Datum: midway between the axles, on the track's centre plane, at axle height; x forward, z up; mm.
- Upper half of a track pod on a small camera vehicle. It holds down the gear motor and the idler's slide.
- Tray below, joint at z = 0: for 2.2 x 9.5 tapping screws, with 3.5 of tray under their heads, 2.8 holes at (-79.55, ±7), (6.5, 0), (78.75, ±8.3); 3.3 socket at (6.5, 8), slot at (37.75, -8).
- Motor: 18.8 wide, 22.5 high, x -75.6 to -11.3, wiring to -2. Strap 5.4 x 24.3; rear lug to -81.3; 4 mm side peg at -53.25.
- Idler slide and take-up: 19.6 x 21.5, x 41.75 to 75.25. Cross screw at 46.75, head 5.5.
- Hubs at x ±64.25 (idler -1/+2): neck 10, collar 12.4 inside |y| = 12.1, to be kept in.
- Wheel teeth leave 27 between them; the track passes 23.0 from the axles, so 22.0 from x = 64.25 with the idler back.
- Load: 90 N upward from one wheel.
- Dusty. 20 a year.

The wheels push motor and slide upward, so this piece is a lid under load and not just a cover. It is printed in PETG, top down, so that both beds open upward and need no support.

It is 26 mm wide, which leaves 0.5 mm to the teeth on each side. Its ends are rounded at 21 mm about the axles to stay inside the track. Beside the motor the walls are 3.5 mm thick, and 2.05 mm of roof bears on its case. The middle is hollow, between two solid webs that carry the pegs.

Each hub passes a 10.8 mm neck. Behind it the bore widens at 45° to 13.2 mm, so the lip overlaps the 12.4 mm collar by 0.8 mm all round and the wheel cannot leave. At the idler the opening is lengthened by its travel, so there the lip holds above and below.

Five pilots, 1.9 mm wide and 7.5 mm deep, take tapping screws from below. Two 3 mm pegs locate the beam first.

The model, in CadQuery:

```python
"""Side beam."""

import cadquery as cq

WALL = 2.4
SLIP = 0.15  # a side, where one print is pushed into another
LEAD_IN = 0.4
RUN = 0.4  # running gap
SMALL = (2.2, 1.9, 2.5, 4.8)
M3_WAY = 3.4
WHEELBASE = 128.5
AXLE_X = WHEELBASE / 2
WHEEL_W = 40
SLOT_R = 17.5
HUB_D = 10
KEEPER_D, KEEPER_Z = 12.4, 7.9  # the hub's collar, which turns behind a lip of the pod, and the foot of its cone
POD_W, POD_H, POD_END_R = 26, 26.6, 21
BEARING_W = 5
BEARING_Y = 4.8
CARRIER_W = 2 * (BEARING_Y + BEARING_W)
CARRIER_H = POD_H - 2 * WALL - 2 * SLIP
CARRIER_X = (-13.3, 9)
TAKE_UP = (-1, 2)  # the idler's travel, which sets the sag of the track
WEDGE_BACK = -22.5
JACK_X = -SLOT_R
JACK_SEAT = 8.7
JACK_HEAD = (5.5, 3)
POD_WEB = 6.5  # x of the screw and the peg in the solid web between the motor's bed and the hollow
POD_SCREWS = [(-AXLE_X - 15.3, -7), (-AXLE_X - 15.3, 7), (POD_WEB, 0), (AXLE_X + 14.5, -8.3), (AXLE_X + 14.5, 8.3)]
POD_PEGS = [(POD_WEB, 8), (AXLE_X + WEDGE_BACK - 4, -8)]
PEG_D, PEG_H = 3, 2.5
TT_W, TT_T = 22.5, 18.8  # TT gear motor
TT_NOSE = 11.3
TT_END = 53
TT_LUG = 14.3
TT_PEG = 11


def block(start, end, width, height):
    """A box between two values of x, centred in y and z."""
    return cq.Workplane("XY", origin=((start + end) / 2, 0, 0)).box(end - start, width, height)


def rod(d, x, length):
    """A cylinder across the pod, centred in y and z."""
    return cq.Workplane("XZ", origin=(x, 0, 0)).circle(d / 2).extrude(length / 2, both=True)


def pod_room():
    # what a pod holds: the gear motor at the rear, the idler's carrier in front
    rear = -AXLE_X
    room = (
        block(rear - TT_NOSE - SLIP, rear + TT_END + 10, TT_T + 0.2, TT_W)
        .union(block(rear + 13.5, rear + TT_END + 0.5, 6, TT_W + 2.2))  # the motor's strap
        .union(block(rear - TT_LUG - 3, rear, 3.6, 6))  # its lug
        .union(rod(4.2, rear + TT_PEG, TT_T + 4.4))  # its peg, on either side
        .union(block(13, AXLE_X + WEDGE_BACK - 8, POD_W - 2 * WALL, POD_H - 2 * WALL))
        .union(
            block(
                AXLE_X + WEDGE_BACK,
                AXLE_X + CARRIER_X[1] + TAKE_UP[1],
                CARRIER_W + 2 * SLIP,
                CARRIER_H + 2 * SLIP,
            )
        )
        # bed of the take-up screw; a key reaches it through any slot of the idler, with the track on
        .union(rod(M3_WAY, AXLE_X + JACK_X, POD_W))
        .union(rod(JACK_HEAD[0] + 2 * SLIP, AXLE_X + JACK_X, 2 * (JACK_SEAT + JACK_HEAD[1] + SLIP)))
    )
    # ways for the hubs, with a lip outside each collar; the idler's are as long as its travel
    neck, collar, lip = HUB_D / 2 + RUN, KEEPER_D / 2 + RUN, WHEEL_W / 2 - KEEPER_Z
    way = [(POD_W / 2, neck), (lip, neck), (lip - collar + neck, collar)]
    way += [(-y, r) for y, r in way[::-1]]
    travel = [AXLE_X + x for x in TAKE_UP]
    for x in (rear, *travel):
        room = room.union(
            cq.Workplane("XY", origin=(x, 0, 0))
            .polyline([(0, POD_W / 2), *[(r, y) for y, r in way], (0, -POD_W / 2)])
            .close()
            .revolve(360, (0, 0, 0), (0, 1, 0))
        )
    return room.union(
        cq.Workplane("YZ", origin=(travel[0], 0, 0))
        .polyline([*way, *[(y, -r) for y, r in way[::-1]]])
        .close()
        .extrude(travel[1] - travel[0])
    )


# locating pegs with chamfered tips
pegs = (
    cq.Workplane("XY")
    .pushPoints(POD_PEGS)
    .circle(PEG_D / 2)
    .extrude(-PEG_H)
    .faces("<Z")
    .edges()
    .chamfer(LEAD_IN)
)

# the upper half of a side pod
beam = (
    cq.Workplane("XZ")
    .slot2D(WHEELBASE + 2 * POD_END_R, 2 * POD_END_R)
    .extrude(POD_W / 2, both=True)
    .intersect(cq.Workplane("XY").box(2 * WHEELBASE, 2 * POD_W, POD_H / 2, centered=(True, True, False)))
    .cut(pod_room())
)

# screw holes from below, with a lead-in at each mouth; y is reversed on the underside
underside = cq.Workplane(cq.Plane(origin=(0, 0, 0), xDir=(1, 0, 0), normal=(0, 0, -1)))
beam = (
    beam.copyWorkplane(underside)
    .pushPoints([(x, -y) for x, y in POD_SCREWS])
    .cskHole(SMALL[1], SMALL[1] + 2 * LEAD_IN, 90, depth=7.5)
    .union(pegs)
)

result = beam
```
